- A small window in the nose of a toy quadcopter. An LED behind it shows the pilot which way the craft points.
- Datum: inner face of the nose plate, on the axis of its round hole.
- Nose plate: 0.9 mm thick, hole 3.9 mm in diameter. The window goes in from inside.
- Behind it: two ribs of the canopy, 0.9 mm from the datum face, with a 2.8 mm opening between them for the light.
- Room on the inner face: 3.4 mm above the axis, 4.1 mm below it and 5.8 mm to each side.
- Loads: nose-first hits on walls and furniture, and prodding fingers. It must not come loose as a small part.
- Indoor use. 200,000 a year.

A window that takes nose-first hits should be tough as well as clear, so it is injection moulded in smoked PC, in a polished mould.

The barrel is 4.0 mm across and presses into the 3.9 mm hole. A flange of 5.4 mm bears on the plate from inside, so the lens can't come out forwards. The ribs stop it from being pushed in: the flange is 0.8 mm thick and leaves only about 0.1 mm in front of them.

The barrel ends 0.65 mm from the flange's face, inside the plate. From there a dome rises 0.7 mm, so that its tip stands about 0.45 mm proud and can be seen from the sides. The flange's rim tapers by 0.05 mm toward the back.

The part in CadQuery (millimetres):

```python
"""Nose lens. Domed window for the nose LED; z = 0 is the flange's face, which lies against the nose plate."""

import math

import cadquery as cq

WALL = 1.0
LENS_D = 3.9
LENS_DOME = 0.7
LENS_FLANGE_D = 5.4
LENS_FLANGE = 0.8

r, seat = LENS_D / 2 + 0.05, WALL - 0.35
top = seat + LENS_DOME
dome_r = (r**2 + LENS_DOME**2) / (2 * LENS_DOME)
half = math.asin(r / dome_r) / 2  # angle from the axis to the middle of the dome's arc

result = (
    cq.Workplane("XZ")
    .moveTo(0, top)
    .threePointArc((dome_r * math.sin(half), top - dome_r * (1 - math.cos(half))), (r, seat))
    .lineTo(r, 0)
    .lineTo(LENS_FLANGE_D / 2, 0)
    .lineTo(LENS_FLANGE_D / 2 - 0.05, -LENS_FLANGE)
    .lineTo(0, -LENS_FLANGE)
    .close()
    .revolve(360, (0, 0, 0), (0, 1, 0))
)
```
